Design the crosspiece that joins two spring-loaded rods to one crank pin on a robot's arm. The rods pull side by side, 9.8 kN each at most, and the pin swings as the arm leans.

Datum is the centre of the pin's bearing, with x pointing away from the springs. The rods are 25 mm thick, lie at z ±68 and end at x −52; each has an M16 thread in its end. The bearing is a sealed spherical roller type, 35 × 72 × 28 mm, centred on the mid-plane and held by a circlip for a 72 mm bore. A 46 mm spacer reaches its inner ring from the arm's side.

At their closest, the spring housing's noses stand at x −68, and the arm's boss is 22 mm from the mid-plane. Open to dust and splashes. We build 300 a year.

Two pulls at ±68 mm and one reaction in the middle make this a short beam with an eye. I cut it from S355 plate and mill it all over, to 42 mm thick; that leaves 1 mm to the arm's boss.

The bar runs from x −60 to −24, 8 mm clear of the noses. The rods sit 8 mm deep in it, so they are located before the M16 screws draw them tight.

The eye's side walls are 9 mm thick. They take the pull about 40 mm from the middle, so the bar sees 9.8 × 27.5 = 270 N m. Behind the bearing 24 mm of depth remains, and the stress there is about 67 MPa.

The bearing rests on a shoulder of 66 mm bore on the arm's side, wide enough for the spacer to pass. The circlip's groove closes the other side. Radii of 10.5 mm lead from bar to eye.

The part in CadQuery (millimetres):

```python
"""Spring yoke. x is measured from the trunnions, on which the spring housing swings, so the brief's datum lies at x = 438; the arm is on the -y side."""

import cadquery as cq

SHOULDER_X = 260
TRUNNION_X = -348
CRANK = 170
RING_PRESS = 0.03
BARREL_PITCH = 136
ROD_D = 25
YOKE_BEARING = (35, 72, 28)  # 22207 with seals
CIRCLIP_GROOVE, CIRCLIP_SLOT = 75, 2.65  # DIN 472 for a bore of 72
CLEARANCE = {3: 3.4, 4: 4.5, 5: 5.5, 6: 6.6, 8: 9, 10: 11, 12: 13.5, 16: 17.5}
LEAD_IN = 0.8

SPRING_HOME = SHOULDER_X - CRANK - TRUNNION_X  # trunnions to crank pin with the arm upright

YOKE_BAR, YOKE_THICK, YOKE_RECESS, YOKE_EYE = (378, 414), 42, 8, 45


def yoke_outline():
    half = [(YOKE_BAR[0], -88), (YOKE_BAR[1], -88), (YOKE_BAR[1], -YOKE_EYE), (SPRING_HOME + YOKE_EYE + 3, -YOKE_EYE)]
    return half + [(x, -z) for x, z in half[::-1]]


def bearing_bore():
    """Shoulder, bearing seat and circlip groove, as (radius, y)."""
    top = YOKE_THICK / 2
    shoulder = YOKE_BEARING[1] / 2 - 3
    seat = (YOKE_BEARING[1] - RING_PRESS) / 2
    low, high = -YOKE_BEARING[2] / 2, YOKE_BEARING[2] / 2
    profile = [
        (0, -top - 1),
        (shoulder, -top - 1),
        (shoulder, low),
        (seat, low),
        (seat, high),
        (CIRCLIP_GROOVE / 2, high),
        (CIRCLIP_GROOVE / 2, high + CIRCLIP_SLOT),
        (seat, high + CIRCLIP_SLOT),
        (seat, top - LEAD_IN),
        (seat + LEAD_IN, top),
        (0, top),
    ]
    return (
        cq.Workplane("XY", origin=(SPRING_HOME, 0, 0))
        .polyline(profile)
        .close()
        .revolve(360, (0, 0, 0), (0, 1, 0))
    )


yoke = cq.Workplane("XZ").polyline(yoke_outline()).close().extrude(YOKE_THICK / 2, both=True)

# corners between bar and eye, then the eye, then the ends of the bar
yoke = (
    yoke.edges("|Y")
    .edges(cq.selectors.BoxSelector(
        (YOKE_BAR[1] - 1, -YOKE_THICK, -YOKE_EYE - 1),
        (YOKE_BAR[1] + 1, YOKE_THICK, YOKE_EYE + 1),
    ))
    .fillet(10.5)
)
yoke = yoke.edges("|Y and >X").fillet(YOKE_EYE - 1)
yoke = yoke.edges("|Y and (>Z or <Z)").fillet(4)

yoke = yoke.cut(bearing_bore())

# rod screw holes and rod seats
yoke = (
    yoke.copyWorkplane(cq.Workplane("ZY", origin=(YOKE_BAR[0], 0, 0)))
    .pushPoints([(side * BARREL_PITCH / 2, 0) for side in (1, -1)])
    .cboreHole(CLEARANCE[16], ROD_D + 0.2, YOKE_RECESS)
)
yoke = yoke.faces("<X").edges("%CIRCLE").chamfer(LEAD_IN)

result = yoke
```
